At the head of a gas chromatograph's heated inlet, one piece must hold the septum, feed carrier gas and sweep the septum's underside. Below it is a glass liner 6.3 mm across that rises 0.5 mm past the joint face, sealed by an O-ring which this piece presses down. An M20 nut draws it down without turning it; the nut bears 2 mm above the joint face, has a 16.2 mm bore there and ends 4 mm above that face. The septum is 11 mm across and 3.4 mm thick, and an M16 x 1 nut holds it from above, its inner face 16 mm above the joint. A 0.6 mm needle passes down the axis. Carrier and purge lines are 1.6 mm tubes that leave to the rear. Gas is at up to 7 bar, and the zone below runs at 400 °C. One per instrument, 3,000 a year.

Every sealing face lies round one axis, so this is a turned piece, in free-cutting stainless 303. It is 16 mm high. An 18.6 mm flange, 2 mm thick, takes the M20 nut's shoulder, and the top carries the M16 thread.

The septum's seat is 2.8 mm deep, which squeezes the 3.4 mm septum by 18%. Under it lies a shallow chamber, 6.5 mm across and 2 mm deep. Carrier gas enters the 2 mm needle bore from the rear. Part of it rises, crosses the septum's underside and leaves at the chamber's rim through a 1 mm hole, so what bleeds from the septum is carried off before it reaches the liner.

The squeezed septum must not block that way. Rubber hardly shrinks in volume, so the squeeze pushes 57 mm³ of it aside. In a seat just as wide as the septum it could only go into the chamber, which at 1 mm deep would hold 33 mm³, and the purge hole would be shut. The seat is therefore 12.4 mm across, which leaves 72 mm³ free at the septum's rim, and the 2 mm chamber holds 66 mm³, so either has room for all of it. The wall round the seat is 1.1 mm at the top, and a septum that lies against one side still covers at least 1.5 mm of the seat's floor all round.

Both tube seats lie 5.5 mm above the joint face, just over the M20 nut. The purge seat is offset by 2.7 mm, which leaves 1.1 mm of metal between the two. The nut has to be slipped on before the tubes are brazed in. Each seat ends in a shoulder 3 mm behind the axis, from which a 1.2 mm hole leads on, so the tubes stop 4.5 to 5 mm deep and need no jig to set their depth for the brazing. Without the shoulders, beyond 7 mm, the carrier tube would stand in the needle's bore and the purge tube would cover the 1 mm hole.

The model, in FreeCAD:

```python
"""Top insert, upright, with the joint face at z = 14 and the rear toward +y. Both its tubes leave to the rear and run free for 250 mm, so that it lifts off the liner and swings aside on their spring."""

import FreeCAD as App
import Part
from FreeCAD import Vector

WAYS = {"-y": Vector(0, -1, 0), "-z": Vector(0, 0, -1)}


def spun(profile):
    """A solid of revolution about z from (diameter, z) points."""
    points = [Vector(d / 2, 0, z) for d, z in profile]
    section = Part.Face(Part.makePolygon(points + points[:1]))
    return section.revolve(Vector(0, 0, 0), Vector(0, 0, 1), 360)


def turned(outside, inside):
    """A turned blank from its outside and its bore, both listed from the lowest z up."""
    return spun([*outside, *inside[::-1]])


def hole(place, d, start=-1, end=6):
    """A round hole at this place, between two depths."""
    point, way = place
    return Part.makeCylinder(d / 2, end - start, point + way * start, way)


def drilled(place, d, depth):
    """A blind hole with the point of a 118 degree drill."""
    point, way = place
    tip = Part.makeCone(d / 2, 0, 0.3 * d, point + way * depth, way)
    return hole(place, d, 0, depth).fuse(tip).removeSplitter()


def male(d, z, length, relief=2):
    """An upward M d x 1 spigot: relief, thread, and a plain nose that reaches the floor of its nut."""
    return [(d - 1.6, z), (d - 1.6, z + relief), (d, z + relief), (d, z + length - 2), (d - 1.4, z + length - 2), (d - 1.4, z + length)]


INLET_TOP = 14
SEPTUM_Z = 30
SEPTUM_SEAT, SEAT_D = SEPTUM_Z - 2.8, 12.4  # the squeezed 11 mm septum has room at its rim
NEEDLE_BORE, SWEEP_D, SWEEP_Z, PURGE_X, PURGE_D = 2, 6.5, SEPTUM_SEAT - 2, 2.7, 1  # the purge rises in the needle's bore, crosses the septum's underside and leaves at its rim
TOP_INSERT = ([(18.6, INLET_TOP), (18.6, INLET_TOP + 2), (16, INLET_TOP + 2), (16, 21), *male(16, 21, 9)],
              [(6.5, INLET_TOP), (6.5, INLET_TOP + 1.5), (NEEDLE_BORE, INLET_TOP + 1.5), (NEEDLE_BORE, SWEEP_Z), (SWEEP_D, SWEEP_Z), (SWEEP_D, SEPTUM_SEAT), (SEAT_D, SEPTUM_SEAT), (SEAT_D, SEPTUM_Z)])
PORT_LEVEL = 19.5
CARRIER_PORT = (Vector(0, 8, PORT_LEVEL), WAYS["-y"])
PURGE_PORT = (Vector(PURGE_X, 8, PORT_LEVEL), WAYS["-y"])
PURGE_DROP = (Vector(PURGE_X, 0, SWEEP_Z), WAYS["-z"])
TUBE_D, TUBE_SEAT_L = 1.6, 5  # each tube stops on a shoulder at this depth
LINE_D, PURGE_LINE_L = 1.2, 8.6  # the holes that lead on from the shoulders

piece = turned(*TOP_INSERT)
for port in (CARRIER_PORT, PURGE_PORT):
    piece = piece.cut(hole(port, TUBE_D, -1, TUBE_SEAT_L))
piece = piece.cut(hole(CARRIER_PORT, LINE_D, -1, 8))
piece = piece.cut(drilled(PURGE_PORT, LINE_D, PURGE_LINE_L))
piece = piece.cut(hole(PURGE_DROP, PURGE_D, 0, SWEEP_Z - PORT_LEVEL))

result = piece.removeSplitter()
Part.show(result)
```
